A pool robot needs 140,000 plain bearings a year, seven in each machine, all of one kind.

Requirements:
- Shaft: stainless steel, 10 mm.
- Seat: a 14 mm hole in moulded plastic with two flats 12.6 mm apart, at least 8 mm deep.
- Beside the seat's face, a hub, washer or boss is 1.8 to 2.1 mm away in six of the seven places. The bearing must keep it off the seat. Free diameter there: 17.5 mm.
- Worst load: 290 N when the motor stalls, half of that at 35 rpm. One place runs at 110 rpm with about 30 N.
- It must not turn in its seat.
- Runs in chlorinated water with fine sand, without grease, as grease would foul the pool.

Acetal on stainless steel runs wet without grease and swells little, and a moulded bush costs far less than a stainless ball bearing. At this volume it is injection moulded.

The body is 8 mm long and 14.08 mm across, with flats 12.68 mm apart. It is thus 0.08 mm tight in its seat, and the flats stop it turning. A flange of 17 x 1.5 mm takes side thrust and leaves about 0.3 mm or more to the neighbour.

The bore's tightest place is 10.16 mm. That clearance allows for the press fit and for a little swelling. The bore widens slightly toward the flange, so the core pin can draw out.

Spread over the bore's 8.7 mm, the load is 290/(10 x 8.7) = 3.3 MPa at stall. In running it is half of that at 0.02 m/s, which is mild for acetal. With 0.6 degrees of draft, though, the bore would widen by 0.19 mm over that length, and a new bush would bear only near its narrow end. On a third of the length it would be 10 MPa at stall, and the bore would wear there first. The bore's draft is therefore 0.1 degrees, which leaves 0.03 mm over the length for a new bush to wear in; a polished core pin this short still draws out of acetal. Chamfers at both ends lead in the shaft, and one on the body leads in its round sides. That one is 0.4 mm deep and misses the flats, which lie 0.7 mm in: with it alone they would meet the seat with a square edge, 0.04 mm tight on each side. The flats therefore have a 0.3 mm chamfer of their own.

The part in CadQuery (millimetres):

```python
"""Bush."""

import math
import cadquery as cq

DRAFT = 0.1  # of the bore; at 0.6 a new bush would bear only near its narrow end
AXLE = 10
BUSH_D, BUSH_FLAT, BUSH_LENGTH, BUSH_FLANGE_D, BUSH_FLANGE = 14, 6.3, 8, 17, 1.5
FLAT_LEAD = 0.3  # chamfer that leads the flats into their seat


def lean(height, angle=DRAFT):
    return height * math.tan(math.radians(angle))


def bush(grow=0.0):
    """z = 0 is the face under its flange."""
    r, flange, bore = BUSH_D / 2 + grow + 0.04, BUSH_FLANGE_D / 2 + grow, AXLE / 2 + 0.08
    flat = BUSH_FLAT + grow + 0.04
    body = (
        cq.Workplane("XZ")
        .polyline([
            (bore + 0.4, -BUSH_LENGTH),
            (r - 0.4, -BUSH_LENGTH),
            (r, 0.6 - BUSH_LENGTH),
            (r, 0),
            (flange, 0),
            (flange, BUSH_FLANGE),
            (bore + 0.5, BUSH_FLANGE),
            (bore + lean(BUSH_LENGTH + 1), BUSH_FLANGE - 0.4),
            (bore, 0.4 - BUSH_LENGTH),
        ])
        .close()
        .revolve(360, (0, 0), (0, 1))
    )
    side = (
        cq.Workplane("YZ")
        .polyline([
            (flat - FLAT_LEAD, -BUSH_LENGTH),
            (r + 1, -BUSH_LENGTH),
            (r + 1, 0),
            (flat, 0),
            (flat, FLAT_LEAD - BUSH_LENGTH),
        ])
        .close()
        .extrude(r, both=True)
    )
    return body.cut(side).cut(side.mirror("XZ"))


result = bush()
```
